- Carries a combat robot's spinning blade on a fixed 10 mm axle, and takes its drive from a belt.
- Heights are above the floor, in mm.
- Below: a 20 diameter socket with a thrust washer of the same diameter on it, top at 20.5. Round it, fixed ribs reach up to 11.5.
- Above: a washer on the axle, underside at 34.0; leave 0.2 end play.
- Bearing: drawn-cup needle bearing 10 x 14 x 12, centred close to the blade's mid-plane.
- Blade: 6 thick, underside at 24, bore 19, twelve M3 clearance holes on a 27.5 circle. A 2 mm cap, bore 19.3, lies on it.
- Belt: 6 wide, centred at 16.7, on a smooth 36.5 diameter so that it can slip. A loose ring, bore 34.2, from 21 to 24 keeps it down.
- Load: 3.5 kN sideways at the blade; 9,000 rpm.
- Three a year.

Pulley, blade seat and bearing seat must share one axis at 9,000 rpm, so I turn them as one piece from 7075-T6.

From below come a 41 mm flange 1 mm thick, the smooth 36.5 mm pulley, a 34 mm boss that takes the loose ring and the blade's face, and a 18.97 mm spigot that centres the blade. The spigot bears on the blade at 3500/(19 x 6) = 31 MPa, so the screws needn't locate it. Twelve M3 threads lie on the 27.5 mm circle.

A 21 mm relief lets the hub drop over the fixed socket, and its ceiling runs on the thrust washer. This keeps the blade low on a short axle.

The bearing seat is 13.975 mm, a press fit for the thin cup, and is bored last. It supports the cup over its whole length. A 1 mm lip stops the cup, whose middle then lies within 0.2 mm of the blade's. The top ends at 33.8 mm, which leaves the end play.

The part in CadQuery (millimetres):

```python
"""Hub. Pulley, the boss that carries the blade, and the spigot that centres it and holds the needle bearing.

The hub's underside is at z = 0, which is 12.5 above the floor.
"""

import cadquery as cq

LEAD_IN = 0.3  # chamfer on seats and spigots
BOSS_Z = 19.5
BLADE_Z = 24
HUB_SCREWS, HUB_PCD, HUB_SCREW_TURN = 12, 27.5, 15
HUB_Z, HUB_FLANGE_D, FLANGE_T = 12.5, 41, 1
KEEPER_T = 3
HUB_BOSS_D = 34
HUB_RELIEF_D = 21
SPIGOT_D = 18.97
SPIGOT_Z = 30.8
HUB_NOSE_D, HUB_NOSE_R = 17, 0.8
NEEDLE_SEAT, HUB_BORE, HUB_LIP = 13.975, 10.6, 1  # an R7 seat for the HK1012 needle bearing
AXLE_HEAD_Z = 34.5
THRUST_T = 1
SHIM_T = 0.5
END_PLAY = 0.2
HUB_FACE_H = BLADE_Z - KEEPER_T - HUB_Z
HUB_RELIEF_H = BOSS_Z + THRUST_T - HUB_Z
HUB_H = AXLE_HEAD_Z - SHIM_T - END_PLAY - HUB_Z
HUB_PULLEY_D = 36.5

hub = (
    cq.Workplane("XY")
    .circle(HUB_FLANGE_D / 2).extrude(FLANGE_T)
    .faces(">Z").workplane().circle(HUB_PULLEY_D / 2).extrude(HUB_FACE_H - FLANGE_T)
    .faces(">Z").workplane().circle(HUB_BOSS_D / 2).extrude(KEEPER_T)
    .faces(">Z").workplane().circle(SPIGOT_D / 2).extrude(SPIGOT_Z - BLADE_Z)
    .faces(">Z").edges().chamfer(LEAD_IN)
    .faces(">Z").workplane().circle(HUB_NOSE_D / 2).extrude(HUB_H - (SPIGOT_Z - HUB_Z))
    .faces(">Z").edges().fillet(HUB_NOSE_R)
)

# the relief clears the frame's socket, and its ceiling runs on the thrust washer
relief, seat, lip = HUB_RELIEF_D / 2, NEEDLE_SEAT / 2, HUB_H - HUB_LIP
bore = (
    cq.Workplane("XZ")
    .polyline([(0, 0), (relief + LEAD_IN, 0), (relief, LEAD_IN), (relief, HUB_RELIEF_H), (seat + LEAD_IN, HUB_RELIEF_H),
               (seat, HUB_RELIEF_H + LEAD_IN), (seat, lip), (0, lip)])
    .close()
    .revolve(360, (0, 0, 0), (0, 1, 0))
)

result = (
    hub.cut(bore)
    .faces(">Z").workplane().hole(HUB_BORE)
    .faces(">Z").workplane().polarArray(HUB_PCD / 2, HUB_SCREW_TURN, 360, HUB_SCREWS).hole(3)
)
```
